A small seal, 30 a year. The trailer's control board sits on a flat aluminium tray under a plastic cover, inside a bay that is closed but can get damp. Seal the cover to the tray.

Centre everything on the board, which is 130 x 90 mm. The cover's room inside is 134 x 94 with R3 corners, and its flat rim runs 4 mm outward from there. Solid feet at its two screws hold the rim exactly 2 mm above the tray. The screws are M5, at 76 mm each side of the centre on the long axis, so the long edges between them have nothing to pull them down. The cover comes off for service, and the seal should stay behind on the tray.

With only two screws and a plastic rim, the seal must be soft, or the long edges would lift. I choose closed-cell EPDM foam: it gives way easily and doesn't soak up water.

It is 3 mm thick, and the feet close the gap to 2, so it is squeezed by a third. That leaves it some reserve for a rim that isn't quite flat, and the feet prevent anyone from crushing it.

The ring follows the rim: 134 x 94 inside, 142 x 102 outside, 4 mm wide. It stays 2 mm clear of the board's edge. It is laser-cut in one piece, so there are no joints at the corners to leak, and no die has to be paid for.

An adhesive face holds it on the tray when the cover is lifted.

CAD program (build123d, mm):

```python
"""Board gasket."""

from functools import cache
from build123d import *

BOARD = (130, 90)
COVER_RIM = 4
COVER_ROOM = (BOARD[0] + 4, BOARD[1] + 4)
GASKET_T = 3


def rounded(points, radius):
    """A polygon with round corners; a third number in a point is that corner's own radius."""
    face = Face(Wire.make_polygon([p[:2] for p in points]))
    for p in points:
        if r := p[2] if len(p) > 2 else radius:
            face = face.fillet_2d(r, [face.vertices().sort_by_distance(p[:2])[0]])
    return face if face.normal_at().Z > 0 else -face


def round_board(margin):
    x, y = (size / 2 + margin for size in COVER_ROOM)
    return rounded([(-x, -y), (x, -y), (x, y), (-x, y)], 3 + margin)


@cache
def make_board_gasket():
    # Closed-cell EPDM, self-adhesive, squeezed by a third
    with BuildPart() as gasket:
        with BuildSketch():
            add(round_board(COVER_RIM))
            add(round_board(0), mode=Mode.SUBTRACT)
        extrude(amount=GASKET_T)
    return gasket.part


result = make_board_gasket()
```
